The collar turns with a robot's last drive. It carries the tool flange, a circuit board and the gripper's socket. Datum: z = 0 on the drive's output face, +z to the tool.

- Drive: 63 mm pilot, 3 mm deep; eight M4 on 54 mm, first at 22.5°; 3 mm pin 19.5 mm out at 0°. Behind it stands an 80 mm bearing.
- A rubber lip, 90 mm across, wipes the collar's rear face at z = −21.5.
- Tool flange at z = 12.5: 68 mm pilot, 1.5 mm deep; six M3 on 77 mm, first at 0°; 3 mm pin at 30°.
- Board: 64 mm across, on 1 mm spacers; three M2.5 on 32 mm, first at 60°.
- Socket: M8 × 0.5, 8 mm long, radial at 90°, z = 7, its 10 mm flange seated 45 mm out.
- Wires come up the centre. Torque peaks at 54 N m.
- 200 a year.

Everything here but the socket is concentric, so I turn the collar from 6061 bar, 92 mm across, and drill it afterwards.

A 4 mm deck divides it. Behind the deck, an 84 mm bore clears the bearing by 2 mm all round and leaves a flat ring for the rubber lip. In front, a 68 mm room takes the board and centres the tool flange.

The board covers the drive screws and stands only 1 mm off the deck. Those screws are therefore countersunk: their cones go 2.2 mm deep and leave 1.8 mm of deck under them. A 20 mm hole passes the wires.

The front wall is 12 mm thick. That is enough for the M3 threads, 7 mm deep, and for the socket's thread across it. The socket sits at 90°, midway between two flange screws, with a spot face for its own flange.

CAD program (CadQuery, mm):

```python
"""Tool collar. The drive's output face, the datum above, lies at z = 97.5 here; +z points to the tool."""

from math import cos, radians, sin
import cadquery as cq

LEAD_IN = 0.5
EDGE = 0.3
PITCH = {2: 0.4, 2.5: 0.45, 3: 0.5, 4: 0.7, 5: 0.8, 6: 1}
CLEAR = {2: 2.4, 2.5: 2.9, 3: 3.4, 4: 4.5, 5: 5.5, 8: 9}
SUNK_HEAD = 2.24  # ISO 10642, in diameters
LINK_PILOT = 3
DOWEL = 3
DOWEL_SEAT = 2.98
DOWEL_LENGTH = 8
DOWEL_OUT = 3

# Bolt circles are (diameter, count, first angle)
SMALL_FACE = 4 + 17 + 6.5  # flange, roller bearing and output
SMALL_OUTPUT = 63
SMALL_LINK = (54, 8, 22.5)
SMALL_LINK_SCREW = 4
SMALL_WEB = 4
SMALL_DOWEL = 19.5

WRIST_SIZE = 92
WRIST_LEG = 70

COLLAR_START = 76
COLLAR_END = 110
COLLAR_CLEAR = 84
COLLAR_ROOM = 68
COLLAR_WAY = 20
COLLAR_POSTS = (32, 3, 60)
COLLAR_SOCKET_AT = 104.5
COLLAR_SOCKET_FACE = 45
COLLAR_SOCKET_DEPTH = 9

TOOL_BOLTS = (77, 6, 0)
TOOL_DOWEL = (77, 1, 30)

COLLAR_SEAT = WRIST_LEG + SMALL_FACE
COLLAR_DECK = COLLAR_SEAT + SMALL_WEB


def polar(diameter, count, first=0):
    """The centres of a bolt circle."""
    return [(diameter / 2 * cos(a), diameter / 2 * sin(a)) for a in (radians(first + 360 * k / count) for k in range(count))]


def outline(corners):
    """Points (radius, z) of a turned section whose corners are (diameter, z) or (diameter, z, chamfer)."""
    spots, points = [cq.Vector(c[0] / 2, c[1]) for c in corners], []
    for k, corner in enumerate(corners):
        ways = [(spots[n % len(spots)] - spots[k]).normalized() * corner[2] for n in (k - 1, k + 1)] if len(corner) > 2 else [cq.Vector()]
        points += [((spots[k] + way).x, (spots[k] + way).y) for way in ways]
    return points


SOCKET_FACE = cq.Plane((0, COLLAR_SOCKET_FACE, COLLAR_SOCKET_AT), (1, 0, 0), (0, 1, 0))


def collar_section():
    step = COLLAR_SEAT - LINK_PILOT
    return [(COLLAR_ROOM, COLLAR_END, LEAD_IN), (WRIST_SIZE, COLLAR_END, 1.5), (WRIST_SIZE, COLLAR_START, LEAD_IN), (COLLAR_CLEAR, COLLAR_START, LEAD_IN), (COLLAR_CLEAR, step),
            (SMALL_OUTPUT, step, LEAD_IN), (SMALL_OUTPUT, COLLAR_SEAT), (COLLAR_WAY, COLLAR_SEAT, EDGE), (COLLAR_WAY, COLLAR_DECK, 1), (COLLAR_ROOM, COLLAR_DECK)]


deck = cq.Workplane("XY", origin=(0, 0, COLLAR_DECK))
top = cq.Workplane("XY", origin=(0, 0, COLLAR_END))

collar = cq.Workplane("XZ").polyline(outline(collar_section())).close().revolve(360, (0, 0, 0), (0, 1, 0))
collar = (
    collar.copyWorkplane(deck)
    .pushPoints(polar(*SMALL_LINK)).cskHole(CLEAR[SMALL_LINK_SCREW], SUNK_HEAD * SMALL_LINK_SCREW, 90, SMALL_WEB)
    .pushPoints([(SMALL_DOWEL, 0)]).hole(DOWEL + 0.1, SMALL_WEB)
    .pushPoints(polar(*COLLAR_POSTS)).hole(2.5, SMALL_WEB)
)
# Blind threads, drilled two pitches deeper.
collar = (
    collar.copyWorkplane(top)
    .pushPoints(polar(*TOOL_BOLTS)).hole(3, 7)
    .pushPoints(polar(*TOOL_BOLTS)).hole(3 - PITCH[3], 7 + 2 * PITCH[3])
    .pushPoints(polar(*TOOL_DOWEL)).hole(DOWEL_SEAT, DOWEL_LENGTH - DOWEL_OUT)
)
# M8 x 0.5 panel socket; it takes an angled plug, which clears the forearm
collar = (
    collar.copyWorkplane(cq.Workplane(SOCKET_FACE))
    .pushPoints([(0, 0)]).circle(10.2 / 2).cutBlind(2)
    .pushPoints([(0, 0)]).hole(8, COLLAR_SOCKET_DEPTH)
    .pushPoints([(0, 0)]).hole(7.5, COLLAR_SOCKET_DEPTH + 4)
)

result = collar
```
